- Six of these carry a rotating launcher above its drive gear, equally spaced on a 98 mm radius.
- Below: a 12 mm thick gear with 8.2 mm holes lies on a bearing ring with M8 threads, 22 mm deep. Datum is the gear's top face.
- Above: a turntable's underside, 31.8 mm from the datum. An M8 screw comes down through it and reaches 11 mm below that underside.
- The gear must be centred and clamped before the turntable is fitted, as its mesh with the pinion is set then.
- A cover with a 250 mm hole comes down round all six afterwards.
- Loads: a 65 kg launcher on the six; 30 N m of turning torque, or 51 N each; up to 260 N of pull on one when someone leans on the launcher.
- 3,600 a year.

One piece has to be bolt, dowel and spacer. I turn it from 18 mm hexagon bar, so that a spanner can tighten it from the side while the gear's mesh is still open. Across its corners it measures 20.8 mm, which keeps it well within the cover's hole.

An M8 stud, 24 mm long, passes through the 12 mm gear and leaves 12 mm in the bearing ring. Its 8 mm shank in an 8.2 mm hole centres the gear.

The hexagon is 31.8 mm long and faced at both ends, as six equal lengths keep the turntable flat. Its upper end is tapped M8, 14 mm deep, for a screw that enters by 11 mm. The loads are small for M8, so S235 is enough. Zinc plating keeps rust away.

CAD program (FreeCAD, mm):

```python
"""Pillar. Its stud centres the gear and clamps it on the ring, before the cover goes on."""

import math

import FreeCAD as App
import Part
from FreeCAD import Vector

BASE_WALL = 2.8
BASE_TOP = 400
TUB_FLOOR = 410
STANDOFF_L = 60
DECK_TOP = BASE_TOP - BASE_WALL - STANDOFF_L
RING_H = 22
RING_STEP = 2
GEAR_T = 12
GEAR_Z = DECK_TOP + RING_STEP + RING_H
TABLE_T = 5
TABLE_Z = TUB_FLOOR - TABLE_T
PILLAR_AF, PILLAR_L, PILLAR_STUD, PILLAR_TAP = 18, TABLE_Z - GEAR_Z - GEAR_T, 24, 14


def hexagon(across, height):
    radius = across / 2 / math.cos(math.radians(30))
    points = [
        Vector(radius * math.cos(math.radians(60 * i)), radius * math.sin(math.radians(60 * i)), 0)
        for i in range(6)
    ]
    return Part.Face(Part.makePolygon(points + points[:1])).extrude(Vector(0, 0, height))


tip = Part.makeCone(3.2, 4, 0.8, Vector(0, 0, -PILLAR_STUD))
stud = Part.makeCylinder(4, PILLAR_STUD - 0.8, Vector(0, 0, 0.8 - PILLAR_STUD))
hole = Part.makeCylinder(8 / 2, PILLAR_TAP, Vector(0, 0, PILLAR_L - PILLAR_TAP))

pillar = hexagon(PILLAR_AF, PILLAR_L).multiFuse([stud, tip]).removeSplitter()
pillar = pillar.cut(hole)

result = pillar
Part.show(result)
```
